Pairs of toothed wheels drive a plastic track belt of 32 mm pitch, nine pitches to a turn, and 120 are needed a year for running in mud without grease. The belt has 8.6 mm hinge barrels, and windows 23 mm long and 10 mm wide in its deck, whose underside lies 3.5 mm above the hinge line; its pull reaches 518 N, which one pair may have to take alone. Measured from the face of the gear beside it, the wheel sits on a 12 mm hexagon shaft, passes a case wall from 1 to 3 mm through a 34 mm hole, carries a V-ring seal for a 32 mm shaft from 3 to 9 mm, and centres its teeth in the windows at 16.45 mm; a 4 mm dowel, 11 mm from the axis and in line with a corner of the hexagon, stands 5 mm out of the gear and must set a tooth in line with it.

Acetal runs dry against the plastic belt and can be cut without a mould: the hub is turned, and the teeth are milled.

Nine pitches of 32 mm put the hinges on a radius of 46.8 mm. The pockets are 9.2 mm wide for the 8.6 mm barrels, so some dirt can pass. The teeth rise 4.5 mm above the hinge line and so enter the deck's windows by 1 mm. They are 8.5 mm thick in a window of 10 mm.

The 32 mm hub is the seal's seat and leaves 1 mm all round in the case wall. The teeth begin at 12.2 mm, clear of the V-ring.

At 259 N a wheel, the torque is 12 N m. The 12.1 mm hexagon takes it over the full 20.7 mm length, at about 24 MPa where the flats bear hardest. The dowel must stay free of it. Gear and wheel, both with 12.1 mm hexagon bores, each turn 0.84° on the 12 mm shaft before they bear. Together that is 0.32 mm at the pin; with drawn bar 0.11 mm under size it is 0.69 mm. A round hole 4.6 mm wide gives the pin only 0.3 mm, so the pin would bear first, with up to 1.1 kN, or 55 MPa on the acetal. The dowel therefore enters a slot 4.6 mm wide and 6 mm long, square to the radius, which gives it 1 mm each way. That is 5°, and the hexagon's next position is 60° away, so the pin still lets the wheel on in one way only. The slot is blind, 7 mm deep, and lets no dirt through to the gears.

CAD program (build123d, mm):

```python
"""Sprocket. The hub lies against the corner gear at z = 0; the teeth reach past the hinge barrels into the belt's deck."""

import math
from build123d import *

LEAD_IN = 0.5  # chamfer on bores, spigots and shaft ends
DOWEL = (4, 10)
PITCH = 32
SPROCKET_Z = 9
PIN_R = PITCH / 2 / math.sin(math.pi / SPROCKET_Z)
HEX = 12
TIMING_R = 11
HEX_BORE = HEX + 0.1  # one broach for gears and sprockets, which slide onto drawn hexagon bar
SPROCKET_W, SPROCKET_HUB, SPROCKET_POCKET = 8.5, (32, 20.7), 9.2
TOOTH = (4.5, 21.6, 1.5)  # of a sprocket: height over the hinges beside it, width there, corner radius


def polar(r, angle):
    return (r * math.cos(math.radians(angle)), r * math.sin(math.radians(angle)))


def tangents(circles, grow=0.0):
    """The straights of a line that runs anticlockwise round circles (x, y, r); r < 0 is a hollow, r = 0 a corner."""
    lines = []
    for (x1, y1, r1), (x2, y2, r2) in zip(circles, circles[1:]):
        way = math.atan2(y2 - y1, x2 - x1) + math.asin(max(-1, min(1, (r1 - r2) / math.hypot(x2 - x1, y2 - y1))))
        out = Vector(math.sin(way), -math.cos(way))
        lines.append((Vector(x1, y1) + out * (r1 + grow), Vector(x2, y2) + out * (r2 + grow)))
    return lines


def run(lines):
    """Those straights and the arcs between them."""
    edges = [Edge.make_line(a, b) for a, b in lines]
    return edges + [Edge.make_tangent_arc(b, b - a, c) for (a, b), (c, _) in zip(lines, lines[1:]) if (c - b).length > 1e-6]


def outline(circles):
    lines = tangents([*circles, circles[0]])
    (a, b), c = lines[-1], lines[0][0]
    return Face(Wire(run(lines) + ([Edge.make_tangent_arc(b, b - a, c)] if (c - b).length > 1e-6 else [])))


def steps(rows, edge=LEAD_IN):
    """Corners (r, z) of a turned face from rows (diameter, from, to); an outside corner is chamfered where its step has room."""
    points = []
    for k, (d, z0, z1) in enumerate(rows):
        before, after = rows[k - 1][0] if k else 0, rows[k + 1][0] if k + 1 < len(rows) else 0
        c0, c1 = (edge if d - other >= 4 * edge else 0 for other in (before, after))
        points += [(d / 2 - c0, z0), (d / 2, z0 + c0)][not c0:] + [(d / 2, z1 - c1), (d / 2 - c1, z1)][:1 + bool(c1)]
    return points


def bore_steps(rows, edge=LEAD_IN):
    """The same for a bore: both mouths are chamfered."""
    points = [(d / 2, z) for d, z0, z1 in rows for z in (z0, z1)]
    (r0, z0), (r1, z1) = points[0], points[-1]
    return [(r0 + edge, z0), (r0, z0 + edge), *points[1:-1], (r1, z1 - edge), (r1 + edge, z1)] if edge else points


def half_section(outside, bore=None, edge=LEAD_IN):
    """Half section of a turned piece about z."""
    inside = bore_steps(bore, edge) if bore else [(0, outside[0][1]), (0, outside[-1][2])]
    return Plane.XZ * Face(Wire.make_polygon(steps(outside, edge) + inside[::-1]))


def hexagon(flats):
    with BuildSketch() as section:
        RegularPolygon(flats / 2, 6, major_radius=False)
    return section.sketch


TOOTH_CORNERS = [Vector(PIN_R * math.cos(math.pi / SPROCKET_Z) + TOOTH[0] - TOOTH[2], way * (TOOTH[1] / 2 - TOOTH[2])) for way in (-1, 1)]
SPROCKET_OUTLINE = [
    circle
    for a in range(0, 360, 360 // SPROCKET_Z)
    for circle in (*[(*tuple(corner.rotate(Axis.Z, a))[:2], TOOTH[2]) for corner in TOOTH_CORNERS], (*polar(PIN_R, a + 180 / SPROCKET_Z), -SPROCKET_POCKET / 2))
]
SPROCKET_DISC, TIMING_SLOT = SPROCKET_HUB[1] - SPROCKET_W, (6, DOWEL[0] + 0.6, 7)  # length, width, depth: long square to the radius, so that the hexagon takes the torque; blind, so that it lets no dirt into the case

with BuildPart() as sprocket:
    revolve(half_section([(SPROCKET_HUB[0], 0, SPROCKET_DISC + 1)]), Axis.Z)
    extrude(Pos(0, 0, SPROCKET_DISC) * outline(SPROCKET_OUTLINE), SPROCKET_W, dir=(0, 0, 1))
    extrude(hexagon(HEX_BORE), SPROCKET_HUB[1], mode=Mode.SUBTRACT)
    with BuildSketch():
        with Locations((TIMING_R, 0)):
            SlotOverall(TIMING_SLOT[0], TIMING_SLOT[1], rotation=90)
    extrude(amount=TIMING_SLOT[2], mode=Mode.SUBTRACT)

result = sprocket.part
```
